- **Purpose:** hangs one gearmotor with its wheel under a flat deck, so that the wheel presses on a ball below.
- **Datum:** where the robot's vertical axis meets the deck's underside; x outward, z up, y across.
- **Deck:** 3 mm thick, M4 screws from above at x = 79 and 90, y = ±13.
- **Wheel:** 60 mm across, centre at x = 81.2, z = −83.8. Its axle points outward and 45° down.
- **Motor:** 36 mm across, on the upper side. Its face is 23 mm up the axle from the wheel's centre, with a 22 mm pilot and four M3 threads on a 28 mm circle.
- **Hub:** 24 mm across; its back is 6.5 mm from the motor's face.
- **Room across:** 60 mm, between the legs' guides.
- **Load:** 33 N on the wheel, square to the axle, and up to 30 N along y.
- **Quantity:** 3,000 a year.

Seen along y, everything this bracket does fits one section: a plate at 45° for the motor, a level flange for the deck, and two webs between them. So it is a hollow extrusion in aluminium 6063-T6, sawn 44 mm long, then drilled and tapped in a jig. The 45° angle comes from the die, with no bend or weld to set it.

The motor plate is 4 mm thick. That leaves 2.5 mm to the hub's back, enough for button-head screws. Across the pilot hole 22 mm of plate remain, so the wheel's 33 N, 21 mm away, gives 33 × 21 / (22 × 4² / 6) = 12 MPa, a small part of the alloy's strength.

The flange is 6 mm thick, to hold M4 threads without nuts. The hollow below leaves room for the screws' tips.

The part in build123d (millimetres):

```python
"""Motor bracket. The origin is on the robot's vertical axis at the floor, 250 mm below the deck's underside."""

import math
from build123d import *

BALL_R = 85
CONTACT_ANGLE = 45
WHEEL_R = 30
ROLLER_R = 6.5
WHEEL_OUT = WHEEL_R - ROLLER_R + math.sqrt((BALL_R + ROLLER_R) ** 2 - ROLLER_R ** 2)  # ball's centre to wheel's centre
MOTOR_FACE = 23
MOTOR_CIRCLE = 28
MOTOR_PILOT_D = 22
BRACKET_W, BRACKET_PLATE, BRACKET_TOP, BRACKET_WEB, BRACKET_SPAN = 44, 4, 6, 2.5, (71, 97)
BRACKET_HOLES = [(x, y) for y in (-13, 13) for x in (79, 90)]
DRIVE_DECK_Z = 250
CLEAR = {2.5: 2.9, 3: 3.4, 4: 4.5}  # clearance holes
WHEEL = Pos(0, 0, BALL_R) * Rot(0, CONTACT_ANGLE, 0) * Pos(0, 0, WHEEL_OUT) * Rot(0, 90, 0)  # z out along the axle, x to the ball


def polar(r, angle):
    return r * math.cos(math.radians(angle)), r * math.sin(math.radians(angle))


def outline(points, plane=Plane.XY, radius=0):
    """A closed polygon on the plane, with its corners rounded."""
    if sum(a[0] * b[1] - a[1] * b[0] for a, b in zip(points, [*points[1:], points[0]])) < 0:
        points = points[::-1]
    with BuildSketch(plane) as sketch:
        Polygon(*points, align=None)
        if radius:
            fillet(sketch.vertices(), radius)
    return sketch.sketch


def pins(places, d, start, end, draft=0, plane=Plane.XY, mode=Mode.ADD):
    """Round bosses along the plane's z: d across at start, and narrower by the draft toward end."""
    tip = d / 2 - abs(end - start) * math.tan(math.radians(draft))
    for x, y in places:
        foot = Plane(plane.from_local_coords((x, y, start)), plane.x_dir, plane.z_dir * math.copysign(1, end - start))
        add(Solid.make_cone(d / 2, tip, abs(end - start), foot) if draft else Solid.make_cylinder(d / 2, abs(end - start), foot), mode=mode)


def holes(places, d, start, end, draft=0, plane=Plane.XY):
    pins(places, d, start, end, draft, plane, Mode.SUBTRACT)


MOTOR_HOLES = [polar(MOTOR_CIRCLE / 2, 90 * k + 45) for k in range(4)]


def on_axle(along, out):
    """A point of the bracket's section, along the axle and away from the ball."""
    point = (WHEEL * Pos(-out, 0, along)).position
    return point.X, point.Z


def bracket_section():
    """The extruded profile and its hollow: motor plate, two webs, and the flange under the deck."""
    (near, far), under, face = BRACKET_SPAN, DRIVE_DECK_Z - BRACKET_TOP, BRACKET_PLATE - MOTOR_FACE
    rim = [on_axle(-MOTOR_FACE, -20.5), on_axle(face, -20.5), on_axle(face, 25), (far, under - 2), (far, DRIVE_DECK_Z), (near, DRIVE_DECK_Z), (near, under - 2), on_axle(-MOTOR_FACE, 20.5)]
    hollow = [on_axle(-MOTOR_FACE - 2, 24), on_axle(-MOTOR_FACE - 1, 25), (far - BRACKET_WEB, under - 1.5), (far - BRACKET_WEB - 1, under), (near + BRACKET_WEB + 1, under), (near + BRACKET_WEB, under - 1.5)]
    return rim, hollow


rim, hollow = bracket_section()
with BuildPart() as bracket:
    extrude(outline(rim, Plane.XZ), BRACKET_W / 2, both=True)
    extrude(outline(hollow, Plane.XZ), BRACKET_W / 2, both=True, mode=Mode.SUBTRACT)
    holes([(0, 0)], MOTOR_PILOT_D, -MOTOR_FACE, BRACKET_PLATE - MOTOR_FACE, plane=Plane(WHEEL))
    holes(MOTOR_HOLES, CLEAR[3], -MOTOR_FACE, BRACKET_PLATE - MOTOR_FACE, plane=Plane(WHEEL))
    holes(BRACKET_HOLES, 4, DRIVE_DECK_Z, DRIVE_DECK_Z - BRACKET_TOP)

result = bracket.part
```
